A quadcopter carries a cargo box by an eye that comes up through a slot in its belly. This part holds the eye and lets it go. Datum: the servo's axis and the upper face of the belly's floor.

- The slot's centre lies 18 mm from the axis. It is 13 mm long radially and 4 mm wide.
- Cargo 0.5 kg, so 5 N downward. The floor beside the slot may carry load.
- The servo stands above, shaft down. Its 21-tooth spline is 4.8 mm across, ends 3.2 mm above the floor and is 3 mm long; the servo's body begins at 6.2 mm. An M2 screw with a 4 x 1.6 mm head enters the shaft from below.
- The servo turns 70 degrees and gives 0.06 N m continuously.
- Outdoor use, -10 to 40 °C; 10,000 a year.

The servo shouldn't carry the cargo, so I let the floor do it. A curved prong, 3.5 mm wide and 2.5 mm thick, follows an 18 mm radius and lies across the slot, 0.15 mm above the floor. It reaches 25 degrees past the slot's centre and so rests on both edges. Over the 4 mm gap, 5 N bends it with about 5 N mm, or 1.4 MPa.

Because the prong is an arc about the servo's axis, it draws out of the eye along its own length. Friction on two faces takes about 5 x 0.6 x 18 = 54 N mm, just inside the servo's 60. That calls for a slippery plastic, so it is moulded in acetal.

The hub is 8.4 mm across, which leaves 1.8 mm round the spline. The screw's head sinks into a 4.6 mm recess, 1.85 mm deep, and so clears the floor. Above it, 1.2 mm of plastic is clamped against the shaft's end.

The model, in OpenSCAD:

```openscad
// Latch hook. Its prong lies across the cargo slot, just over the belly's floor, which takes the load.
//
// The origin is on the servo's axis at the hook's underside, 0.15 mm above the floor; the slot lies toward -x.

$fn = 96;

DRAFT = 0.8;  // degrees, on bosses and walls
WALL = 1.2;  // the belly's floor
BELLY_Z = -48.2;
BELLY_TOP = BELLY_Z + WALL;
SERVO_AT = [18, -16, -30];
SERVO_UP = 6.8;
SERVO_BOSS_H = 4;
SPLINE_D = 4.8;
SPLINE_H = 3;
SPLINE_TEETH = 21;
HOOK_R = 18;
HOOK_W = 3.5;
HOOK_T = 2.5;
M2_CLEAR = 2.2;

HOOK_Z = BELLY_TOP + 0.15;
HOOK_FLOOR = 1.2;
SPLINE_TIP = SERVO_AT[2] - SERVO_UP - SERVO_BOSS_H - SPLINE_H - HOOK_Z;

PRONG_FROM = 155;
PRONG_TO = 230;
eps = 0.01;

function lean(height, draft = DRAFT) = abs(height) * tan(draft);

function polar(radius, angle) = radius * [cos(angle), sin(angle)];

// A boss or core pin along Z that is d across at its tip and grows toward its root.
module peg(d, root, tip, draft = DRAFT) {
    translate([0, 0, root])
        cylinder(h = tip - root, r1 = d / 2 + lean(tip - root, draft), r2 = d / 2);
}

// The servo's 21-tooth spline.
module spline_sketch(grow = 0) {
    polygon([for (k = [0 : 2 * SPLINE_TEETH - 1])
        polar(SPLINE_D / 2 - 0.25 * (k % 2) + grow, k * 180 / SPLINE_TEETH)]);
}

// An arc-shaped slot with round ends.
module prong() {
    steps = 30;
    turn = (PRONG_TO - PRONG_FROM) / steps;
    polygon(concat(
        [for (i = [0 : steps]) polar(HOOK_R + HOOK_W / 2, PRONG_FROM + i * turn)],
        [for (i = [0 : steps]) polar(HOOK_R - HOOK_W / 2, PRONG_TO - i * turn)]
    ));
    for (angle = [PRONG_FROM, PRONG_TO])
        rotate(angle) translate([HOOK_R, 0]) circle(d = HOOK_W);
}

// The straight arm from the servo's axis to the prong.
module arm() {
    rotate(PRONG_TO)
        hull()
            for (x = [0, HOOK_R])
                translate([x, 0]) circle(d = HOOK_W + 2);
}

module hook() {
    difference() {
        union() {
            linear_extrude(HOOK_T) {
                prong();
                arm();
            }
            peg(SPLINE_D + 3.6, 0, SPLINE_TIP + SPLINE_H - 0.5);
        }
        translate([0, 0, SPLINE_TIP])
            rotate(90)
                linear_extrude(SPLINE_H) spline_sketch(0.03);
        translate([0, 0, -eps])
            cylinder(h = SPLINE_TIP - HOOK_FLOOR + eps, r = 2.3);
        translate([0, 0, -1])
            cylinder(h = SPLINE_TIP + SPLINE_H + 1, d = M2_CLEAR);
    }
}

hook();
```
